A model servo needs its underside closed over the control board; 20,000 covers a year. Heights z are from the servo's datum, x runs from mid-length towards the lead.

- It meets the case at z = 6.5, outline 40 x 20 mm. The case's wall is 1.2 thick there. Three rebates in it, 0.9 deep and open to the inside, reach out to y = ±9.2 (over x = ±14.9) and to x = -19.2 (over y = ±4.9).
- Four screws, 2 x 30 mm with heads 3.2 across and 1.3 high, pass at (±17.7, ±7.7) into threads between z = 28 and 34.4.
- The board, 34.6 x 16.4 mm with notched corners, has its underside at z = 4.7. Solder tabs reach z = 3.5. Its lead end must not sag by more than 0.5 mm.
- A rubber lead relief, 6 mm wide, rests on the rim at x = 20.
- The bay is free down to z = -4. Dust must be kept out.

I mould this as a shallow tub in PA6-GF30, parted at the seam. The walls and floor are 1.5 mm. The floor's inner face is at z = 1.5, so the solder tabs have 2 mm under them.

The screws set the corners. Their heads bear at z = 2.9 in open notches, which puts the tips at z = 32.9, with 4.9 mm in the threads, and keeps the heads above the underside. Each notch leaves a solid column, 3.6 mm high, for the clamping force. Inside, the notches form ledges at z = 4.4, which catch the board's free end after 0.3 mm.

Lips 0.6 mm thick and 0.8 mm high enter the three rebates with 0.1 mm of play to their outer faces and ends, locate the cover and lengthen the path for dust. The lead end has no lip, so its plain rim squeezes the rubber. The sides lean in by 18 degrees below z = 4.6.

The model, in CadQuery:

```python
"""Bottom cover."""

from math import radians, tan
import cadquery as cq

LENGTH = 40
WIDTH = 20
CORNER_R = 0.5
LOWER_SEAM = 6.5
DRAFT = 0.6
LIP_H = 0.8
CASE_SCREW_X, CASE_SCREW_Y = 17.7, 7.7
CASE_SCREWS = [(i * CASE_SCREW_X, j * CASE_SCREW_Y) for i in (-1, 1) for j in (-1, 1)]
SCREW_CLEAR_D = 2.2
COLUMN_R = 2  # plastic round a corner screw
BEVEL_Z, BEVEL_ANGLE, BEVEL_BLEND_R, BOTTOM_R = 4.6, 18, 4, 2
BOTTOM_WALL, BOTTOM_LIP_T = 1.5, 0.6
NOTCH_X, NOTCH_Y, NOTCH_Z, NOTCH_R = 14.8, 4.8, 2.9, 2


def level(z):
    return cq.Workplane("XY", origin=(0, 0, z))


def lean(height):
    return abs(height) * tan(radians(DRAFT))


def peg(d, root, tip):
    """A round boss, or the core pin of a hole: d across at its tip, and drafted towards its root."""
    return (
        cq.Workplane("XZ")
        .polyline([(0, root), (d / 2 + lean(tip - root), root), (d / 2, tip), (0, tip)])
        .close()
        .revolve(360, (0, 0, 0), (0, 1, 0))
    )


def block(x0, x1, y0, y1, root, tip, radius):
    """A rib or pad with rounded corners: x0 to x1 by y0 to y1 at its tip, and drafted towards its root."""
    outline = cq.Sketch().rect(abs(x1 - x0), abs(y1 - y0)).vertices().fillet(radius)
    return (
        cq.Workplane("XY", origin=((x0 + x1) / 2, (y0 + y1) / 2, tip))
        .placeSketch(outline)
        .extrude(root - tip, taper=-DRAFT)
    )


def corner_columns(root, tip):
    """The plastic round the four long screws; it runs on into the walls."""
    return [
        block(
            i * (CASE_SCREW_X - COLUMN_R), i * (LENGTH / 2 + COLUMN_R),
            j * (CASE_SCREW_Y - COLUMN_R), j * (WIDTH / 2 + COLUMN_R),
            root, tip, COLUMN_R,
        )
        for i in (-1, 1)
        for j in (-1, 1)
    ]


def lower_lips(play):
    """The lips of the bottom cover; with play, their rebates in the middle case."""
    inset, thickness = BOTTOM_WALL - BOTTOM_LIP_T / 2, BOTTOM_LIP_T + 2 * play
    return (
        level(LOWER_SEAM)
        .pushPoints([(0, inset - WIDTH / 2), (0, WIDTH / 2 - inset)])
        .rect(2 * (NOTCH_X + play), thickness)
        .moveTo(inset - LENGTH / 2, 0)
        .rect(thickness, 2 * (NOTCH_Y + play))
    )


def tub(inset):
    """The form of the bottom cover, or with inset the room in it: upright at the seam, leaning in below, and rounded at the foot."""
    knee_z = BEVEL_Z + inset * tan(radians(BEVEL_ANGLE / 2))
    knee = inset + lean(LOWER_SEAM - knee_z)
    upper = (
        level(LOWER_SEAM)
        .rect(LENGTH - 2 * inset, WIDTH - 2 * inset)
        .extrude(knee_z - LOWER_SEAM, taper=DRAFT)
    )
    lower = (
        level(knee_z)
        .rect(LENGTH - 2 * knee, WIDTH - 2 * knee)
        .extrude(inset - knee_z, taper=BEVEL_ANGLE)
    )
    form = (
        upper.union(lower)
        .edges(cq.selectors.BoxSelector((-LENGTH, -WIDTH, knee_z - 0.01), (LENGTH, WIDTH, knee_z + 0.01)))
        .fillet(BEVEL_BLEND_R - inset)
        .edges("<Z")
        .fillet(BOTTOM_R - inset)
    )
    for i in (-1, 1):  # a notch at each corner takes the screw's head
        for j in (-1, 1):
            form = form.cut(
                block(i * (NOTCH_X - inset), i * LENGTH, j * (NOTCH_Y - inset), j * WIDTH, -1, NOTCH_Z + inset, NOTCH_R + inset)
            )
    if inset:
        for column in corner_columns(NOTCH_Z, LOWER_SEAM):
            form = form.cut(column)
    else:
        form = (
            form.edges()
            .filter(lambda e: abs(e.Center().x) > LENGTH / 2 - 0.8 and abs(e.Center().y) > WIDTH / 2 - 0.8)
            .fillet(CORNER_R)
        )
    return form


cover = (
    tub(0)
    .cut(tub(BOTTOM_WALL))
    .union(lower_lips(0).extrude(LIP_H))
    .edges(">Z")
    .filter(
        lambda e: min(WIDTH / 2 - abs(e.Center().y), LENGTH / 2 - abs(e.Center().x))
        < BOTTOM_WALL - BOTTOM_LIP_T + 0.01
    )
    .chamfer(0.25)
)
for x, y in CASE_SCREWS:
    cover = cover.cut(peg(SCREW_CLEAR_D, LOWER_SEAM, NOTCH_Z).translate((x, y, 0)))

result = cover
```
